The drone stands on two A-shaped frames of carbon tube. This fitting joins both legs of a frame to its central strut.

Datum: the point where the three axes meet; z runs up the strut. The strut, 18 mm in diameter, passes straight through and on down to a crossbar. The two legs, 14 mm in diameter, run downward at 31° to either side of it, in one plane. Their upper ends may be cut to suit. A metal plug inside the strut ends at z = 26, and the strut should not be left bare there.

The frame leans 22° outward. In a 2 g landing each foot, 444 mm down its leg, is pushed across the frame's plane with 35 N. The crossbar holds the legs from spreading. Tubes are joined for good. Outdoors, −15 to +50 °C; 80 fittings a year.

Three tubes at odd angles make an awkward shape to mill and an easy one to sinter, so the fitting is PA12 without any tool. The sockets are drilled to size afterwards, 0.3 mm over the tubes, for an even glue gap.

The strut's sleeve is 24 mm in diameter and runs from z = 40 to −56. Its top overlaps the metal plug by 14 mm. Each leg has a 20.5 mm sleeve, and its socket runs from 33 to 64 mm along the leg: 31 mm of bond. Starting at 33 mm leaves about 1.7 mm of nylon between leg and strut sockets.

At the sleeve's end a foot's 35 N makes 35 × 380 = 13 N m. Even without the tube inside, the sleeve would see about 21 MPa.

A web 14 mm thick fills the angles between the three sleeves and ties them together against bending.

CAD program (CadQuery, mm):

```python
"""Leg fitting. Joins both legs to the strut; the origin is where their axes meet."""

import math
import cadquery as cq

LEAD_IN = 0.5
LEG_SPREAD = 31
LEG_D = 14
STRUT_D = 18
FITTING_D, FITTING_UP, FITTING_DOWN, FITTING_LEG, LEG_FROM, FITTING_WEB = 24, 40, 56, 64, 33, 14
TEE_D = 20.5
PRINT_GLUE = 0.3  # play on the diameter of a sintered socket, which is drilled to size


def sin(a):
    return math.sin(math.radians(a))


def cos(a):
    return math.cos(math.radians(a))


def facing(at, way):
    """A workplane whose z points that way."""
    return cq.Workplane(cq.Plane(origin=at, xDir=(1, 0, 0), normal=way))


def rod(at, along, d, length):
    return facing(at, along).circle(d / 2).extrude(length)


def seat(at, along, d, length):
    """A bore with a lead-in at its mouth."""
    lead_in = cq.Solid.makeCone(d / 2 + LEAD_IN, d / 2, LEAD_IN, pnt=at, dir=along)
    return rod(at, along, d, length).union(cq.Workplane(obj=lead_in))


legs = [cq.Vector(0, s * sin(LEG_SPREAD), -cos(LEG_SPREAD)) for s in (-1, 1)]
sleeve = (
    cq.Workplane("XZ")
    .polyline([(0, -FITTING_DOWN), (FITTING_D / 2, -FITTING_DOWN), (FITTING_D / 2, FITTING_UP - 8), (FITTING_D / 2 - 1.5, FITTING_UP), (0, FITTING_UP)])
    .close()
    .revolve(360, (0, 0, 0), (0, 1, 0))
)
reach = FITTING_LEG - 8
web = (
    cq.Workplane("YZ")
    .polyline([(0, 0), (-reach * sin(LEG_SPREAD), -reach * cos(LEG_SPREAD)), (reach * sin(LEG_SPREAD), -reach * cos(LEG_SPREAD))])
    .close()
    .extrude(FITTING_WEB / 2, both=True)
)

piece = sleeve
for leg in legs:
    piece = piece.union(rod(cq.Vector(0, 0, 0), leg, TEE_D, FITTING_LEG))
piece = piece.union(web)
piece = piece.cut(seat(cq.Vector(0, 0, FITTING_UP), cq.Vector(0, 0, -1), STRUT_D + PRINT_GLUE, FITTING_UP + FITTING_DOWN))
for leg in legs:
    piece = piece.cut(seat(leg * FITTING_LEG, leg * -1, LEG_D + PRINT_GLUE, FITTING_LEG - LEG_FROM))

result = piece
```
